Keeps a lithium pouch from rattling in a toy aircraft that is often dropped.

- Datum: middle of the pouch's upper face, z up.
- The pouch is 15 x 17 mm in plan and 7.5 mm thick, with rounded edges. It rests on a hard floor, between walls that locate it sideways.
- A flat circuit board lies across it at z 1.3 mm, with no components above the pouch on that side. Four legs of the charge socket are soldered through the board above the pouch and end flush with its lower face. With y along the pouch toward the socket, they are at x ±2.5, y 4.6 mm and x ±3.5, y 7.3 mm.
- The pouch may swell by a tenth, 0.75 mm, as it ages, and must not be pressed at a point.
- The pack weighs 3.3 g.
- It goes in from above before the board, and must not slip while the board is fitted.
- Dry rooms, 5 to 35 C; one per aircraft, 200,000 a year.

The pad has to push gently over the whole pouch and still give way later. Soft foam does both, and a flat block is die cut from sheet. Adhesive on the lower face keeps it in place while the board goes on.

At 15 x 17 mm it covers the pouch, so no edge of foam presses a line into the foil. The corners are rounded to 0.8 mm.

Thickness follows from the two ends of the gap. New, 2 mm of foam is squeezed into 1.3 mm, which holds the pack down. With the pouch swollen by 0.75 mm, 0.55 mm is left for the foam, so a soft grade is needed. Solder on the socket's legs takes some of that: it must be smooth and stand no more than 0.2 mm below the board, which leaves 0.35 mm for the foam there. A taller or sharp joint could press through the foam into the foil, and has to be trimmed before the board goes on. A pad of 1.3 mm or less would leave the new pack loose.

CAD program (CadQuery, mm):

```python
"""Cell pad."""

import cadquery as cq

CELL_W = 15
CELL_L = 17
PAD_T = 2
FOAM_CORNER_R = 0.8
width = CELL_W
length = CELL_L
thickness = PAD_T

result = (
    cq.Workplane("XY")
    .rect(width, length)
    .extrude(thickness)
    .edges("|Z")
    .fillet(FOAM_CORNER_R)
)
```
